This part hangs a conductor's clevis from an insulator's ball pin. It carries 66.5 kN in service and 133 kN at break. Heights run from the socket floor along the load axis.

- **Ball:** head 33.3 x 13.4 mm, shank 17, entering sideways. Finished sizes: neck 19.2 to 20.8, entrance at least 34.5 wide and 14.5 to 16.1 high, inside height at least 21.6, seat radius 23.
- **Locking key:** lies across the load axis at height 5, opposite the entrance, in a hole that finishes at 9.13 mm. It clamps 4.5 mm of wall. On one side its head reaches 8.05 mm from the hole's axis, and its 2.1 mm thick inner prong 12.6 mm. Drawn outward, the prong must clear the ball.
- **Clevis:** 15.9 mm pin, square to load axis and key, at most 50 mm behind the floor. Jaws 31 apart, throat 22 from the pin, ears reaching 25 past it.

Outdoors, 30 years; 50,000 a year.

The ball limits the seat to about 410 mm², or 324 MPa at break. That rules out cast aluminium. Ductile iron carries it, and a sand core forms the chamber that widens behind the entrance.

The chamber is 35 mm across and 22 high, the entrance 15 high and the neck 19.8 wide. Each leaves room for 0.086 mm of hot-dip zinc per face.

The eye is 27.5 mm thick and 37.5 across, with a 17.75 bore: about 513 mm², so 259 MPa at break. Its centre lies 44 mm behind the floor, which keeps the socket 9 mm clear of the clevis ears.

The key hole is drilled 9.3 mm. A 17.5 mm recess takes the offset head. Beside the hole, a pocket ends 19.3 mm from the load axis: the drawn prong then stops 17.2 mm out, beyond the ball's 16.65 radius, and 4.5 mm of wall is left to clamp.

The mould parts in the plane of load axis and key, so the eye's faces stay parallel.

The model, in FreeCAD:

```python
"""Body.

X is the load axis from the top of the socket's dome toward the eye, so the socket floor is at X = 28.5 and the brief's heights are 28.5 - X.
Z runs along the key toward its head, and Y = 0 is the parting.
"""

import FreeCAD as App
import Part
from FreeCAD import Vector
from math import cos, radians, sin, sqrt, tan

SOCKET_L, SOCKET_W, SOCKET_R = 38.5, 62, 15
SOCKET_BACK = 26  # axis to the key side
SOCKET_FRONT, FRONT_R = 22, 3  # axis to the entrance face, and its edge
CHEEK_R, CHEEK_Z = 100, 6.5  # crown of the cheeks, and where they are widest
SOCKET_DRAFT, FRONT_DRAFT, EYE_DRAFT = 3, 1.5, 4
WEB_H, WEB_T, WEB_R = 36, 16.5, 2.5
RIB_TOP, RIB_FOOT, RIB_H, RIB_R = 10, 14.5, 1.5, 3.5
SOCKET_BLEND, EYE_BLEND = 4, 2
EYE_X, EYE_D, EYE_W, EYE_R = 72.5, 37.5, 27.5, 2
SEAM_H, SEAM_R, SEAM_Z = 0.2, 1, 14  # the parting line stands as a low bead on the eye, and on the socket down to this height
GATE_X, FLAT_L, FLAT_W, FLAT_Z = 52, 26, 16, 17.6  # a flat on the web's edge, where the feeder is cut off
BORE_D = 17.75
ROOM_D = 35
NECK_W, NECK_FLARE = 19.8, 10  # the neck opens toward the dome, so that the ball pin can tilt
ENTRY_H = 15  # floor to the crown of the entrance's arc
INSIDE_H = 22  # floor to the crown of the seat
SEAT_R, FLOOR_R, ROOM_R, LIP_R, MOUTH_R = 23, 5, 3, 1.5, 1.5
FLOOR_X = 28.5
LIP_X = FLOOR_X - INSIDE_H + SEAT_R - sqrt(SEAT_R**2 - (NECK_W / 2) ** 2)  # where the seat meets the neck
KEY_X, HOLE_D = 23.5, 9.3  # the hole for the split pin of size 16A, 9 to 10 after zinc
POCKET_W, POCKET_Z = 14, 19.3  # on the prong's side only: takes the drawn key's prong out of the ball's way
CUTTER_R = 2  # in the corners of the recess and of the web's flat
RECESS_D, RECESS_DEPTH = 17.5, 2.2  # flat round the hole instead of dished, so that the hole stays long enough to guide the key
RIM_Z = SOCKET_BACK - RECESS_DEPTH


def arc(centre, radius, start, end):
    """Three points of an arc, between two unit vectors from its centre."""
    return [centre + d * radius for d in (start, (start + end).normalize(), end)]


def rounded(before, corner, after, radius):
    """Three points of the arc that rounds a corner between straight lines."""
    u, v = (before - corner).normalize(), (after - corner).normalize()
    half = u.getAngle(v) / 2
    middle = (u + v).normalize() * (radius / sin(half) - radius)
    return [corner + u * (radius / tan(half)), corner + middle, corner + v * (radius / tan(half))]


def outline(pieces):
    """Closed wire through single points and arcs, joined by straight lines."""
    edges = []
    for piece, following in zip(pieces, pieces[1:] + pieces[:1]):
        if len(piece) == 3:
            edges.append(Part.Arc(*piece).toShape())
        if piece[-1].distanceToPoint(following[0]) > 1e-6:
            edges.append(Part.makeLine(piece[-1], following[0]))
    return Part.Wire(edges)


def meeting(shape, one, other):
    """Edges of shape that lie on the skins of both one and other."""
    edges = []
    for e in shape.Edges:
        middle = Part.Vertex(e.valueAt((e.FirstParameter + e.LastParameter) / 2))
        if all(s.Shells[0].distToShape(middle)[0] < 0.01 for s in (one, other)):
            edges.append(e)
    return edges


def half_socket():
    side = SOCKET_W * tan(radians(SOCKET_DRAFT))
    front = SOCKET_W * tan(radians(FRONT_DRAFT))
    block = Part.makeWedge(0, 0, -SOCKET_FRONT, front - SOCKET_FRONT, side,
                           SOCKET_L, SOCKET_W, SOCKET_BACK, SOCKET_BACK - side, SOCKET_L - side)
    cheek = Part.makeCylinder(CHEEK_R, SOCKET_L + 2, Vector(-1, SOCKET_W / 2 - CHEEK_R, CHEEK_Z), Vector(1, 0, 0))
    socket = block.common(cheek)
    socket = socket.makeFillet(SOCKET_R, [e for e in socket.Edges
                                          if e.CenterOfMass.y > 1 and e.CenterOfMass.z > 2 - SOCKET_FRONT])
    return socket.makeFillet(FRONT_R, [e for e in socket.Edges
                                       if e.CenterOfMass.y > 1 and e.CenterOfMass.z < 2 - SOCKET_FRONT])


def half_eye():
    eye = Part.makeCone(EYE_D / 2, EYE_D / 2 - EYE_W / 2 * tan(radians(EYE_DRAFT)), EYE_W / 2)
    eye.Placement = App.Placement(Vector(EYE_X, 0, 0), App.Rotation(Vector(1, 0, 0), -90))
    return eye.makeFillet(EYE_R, [e for e in eye.Edges if e.CenterOfMass.y > EYE_W / 2 - 1])


def body_outside():
    """Socket and eye, blended into a web with a low rib along each face."""
    ends = ((half_socket(), SOCKET_BLEND), (half_eye(), EYE_BLEND))
    top = Vector(KEY_X, 0, WEB_H / 2)
    shoulder = Vector(KEY_X, WEB_T / 2, WEB_H / 2 - WEB_T / 2 * tan(radians(EYE_DRAFT)))
    foot = Vector(KEY_X, WEB_T / 2, RIB_FOOT / 2)
    rib = Vector(KEY_X, WEB_T / 2 + RIB_H, RIB_TOP / 2)
    upper = [[top],
             rounded(top, shoulder, foot, WEB_R),
             rounded(shoulder, foot, rib, RIB_R),
             rounded(foot, rib, Vector(KEY_X, WEB_T / 2 + RIB_H, 0), RIB_R)]
    lower = [[Vector(p.x, p.y, -p.z) for p in reversed(piece)] for piece in reversed(upper)]
    body = Part.Face(outline(upper + lower)).extrude(Vector(EYE_X - KEY_X, 0, 0))
    for end, blend in ends:
        joined = body.fuse(end).removeSplitter()
        body = joined.makeFillet(blend, [e for e in meeting(joined, body, end) if e.CenterOfMass.y > 0.01])
    return body.fuse(body.mirror(Vector(0, 0, 0), Vector(0, 1, 0))).removeSplitter()


def room_profile(height, reach):
    """Half the socket's inside: floor, wall, seat and neck, on past the dome by reach."""
    up, down = Vector(0, 1, 0), Vector(0, -1, 0)
    centre = Vector(FLOOR_X - height + SEAT_R, 0, 0)
    # centres of the roundings at both ends of the seat
    wall, neck = (Vector(centre.x - sqrt(r**2 - y**2), y, 0)
                  for r, y in ((SEAT_R - ROOM_R, ROOM_D / 2 - ROOM_R), (SEAT_R + LIP_R, NECK_W / 2 + LIP_R)))
    to_wall, to_neck = (wall - centre).normalize(), (neck - centre).normalize()
    flare, floor = Vector(LIP_X - LIP_R, NECK_W / 2, 0), Vector(FLOOR_X, ROOM_D / 2, 0)
    mouth = Vector(-reach, NECK_W / 2 + (LIP_X - LIP_R + reach) * tan(radians(NECK_FLARE)), 0)
    return Part.Face(outline([
        [Vector(-reach, 0, 0)],
        [Vector(FLOOR_X, 0, 0)],
        rounded(Vector(FLOOR_X, 0, 0), floor, wall + up * ROOM_R, FLOOR_R),
        arc(wall, ROOM_R, up, to_wall),
        arc(centre, SEAT_R, to_wall, to_neck),
        arc(neck, LIP_R, to_neck * -1, down),
        rounded(neck + down * LIP_R, flare, mouth, ROOM_R),
        [mouth],
    ]))


def socket_room(reach=1):
    """The pocket for the key's prong, the ball's chamber, and the side entrance with its neck slot."""
    origin, axis = Vector(0, 0, 0), Vector(1, 0, 0)
    pocket = Part.makeBox(2 * (FLOOR_X - KEY_X), POCKET_W, POCKET_Z, Vector(2 * KEY_X - FLOOR_X, -POCKET_W, 0))
    pocket = pocket.makeFillet(ROOM_R, pocket.Edges)
    # the revolution starts inside the entrance, which takes its seam away
    chamber = room_profile(INSIDE_H, reach).rotated(origin, axis, -90).revolve(origin, axis, 360)
    entrance = room_profile(ENTRY_H, reach).extrude(Vector(0, 0, -SOCKET_FRONT - reach))
    entrance = entrance.fuse(entrance.mirror(origin, Vector(0, 1, 0))).removeSplitter()
    return pocket.fuse(chamber).removeSplitter().fuse(entrance).removeSplitter()


def casting():
    """The body as it leaves the sand, with the rounded mouth of its socket and its parting line."""
    outside, room = body_outside(), socket_room()
    body = outside.cut(room)
    body = body.makeFillet(MOUTH_R, meeting(body, outside, room))

    sunk = SEAM_R - SEAM_H
    end, top = SOCKET_L - sunk, SOCKET_BACK - sunk
    bend = SOCKET_R - sunk
    start = (SEAM_Z - (top - bend)) / bend  # angle at which the bead begins on the bend
    up = Vector(0, 0, 1)
    rise = arc(Vector(sunk + bend, 0, top - bend), bend, Vector(-cos(start), 0, sin(start)), up)
    fall = arc(Vector(end - bend, 0, top - bend), bend, up, Vector(cos(start), 0, sin(start)))
    path = Part.Wire([Part.Arc(*rise).toShape(), Part.makeLine(rise[-1], fall[0]), Part.Arc(*fall).toShape()])
    section = Part.Wire(Part.makeCircle(SEAM_R, rise[0], Vector(sin(start), 0, cos(start))))
    seam = path.makePipeShell([section], True, False)

    section = Part.makeCircle(SEAM_R, Vector(EYE_X - EYE_D / 2 + sunk, 0, 0), Vector(0, 0, 1))
    ring = Part.Face(Part.Wire(section)).revolve(Vector(EYE_X, 0, 0), Vector(0, 1, 0), 360)
    return body.fuse(seam).fuse(ring).removeSplitter()


blank = casting()

r, straight = FLAT_W / 2, (FLAT_L - FLAT_W) / 2
flat = Part.Face(outline([
    [Vector(GATE_X + straight, -r, FLAT_Z), Vector(GATE_X + FLAT_L / 2, 0, FLAT_Z), Vector(GATE_X + straight, r, FLAT_Z)],
    [Vector(GATE_X - straight, r, FLAT_Z), Vector(GATE_X - FLAT_L / 2, 0, FLAT_Z), Vector(GATE_X - straight, -r, FLAT_Z)],
])).extrude(Vector(0, 0, 2 * CUTTER_R))
flat = flat.makeFillet(CUTTER_R, [e for e in flat.Edges if e.CenterOfMass.z < FLAT_Z + 1])

# key hole, and the recess for the key's head
rim = Vector(KEY_X, HOLE_D / 2, RIM_Z)
brim = Vector(KEY_X, RECESS_D / 2, SOCKET_BACK + 1)
hole = Part.Face(outline([
    [Vector(KEY_X, 0, 0)],
    [Vector(KEY_X, HOLE_D / 2, 0)],
    [rim],
    rounded(rim, Vector(KEY_X, RECESS_D / 2, RIM_Z), brim, CUTTER_R),
    [brim],
    [Vector(KEY_X, 0, SOCKET_BACK + 1)],
])).revolve(Vector(KEY_X, 0, 0), Vector(0, 0, 1), 360)

bore = Part.makeCylinder(BORE_D / 2, 2 * EYE_W, Vector(EYE_X, -EYE_W, 0), Vector(0, 1, 0))

result = blank.cut(flat).cut(hole).cut(bore)
Part.show(result)
```
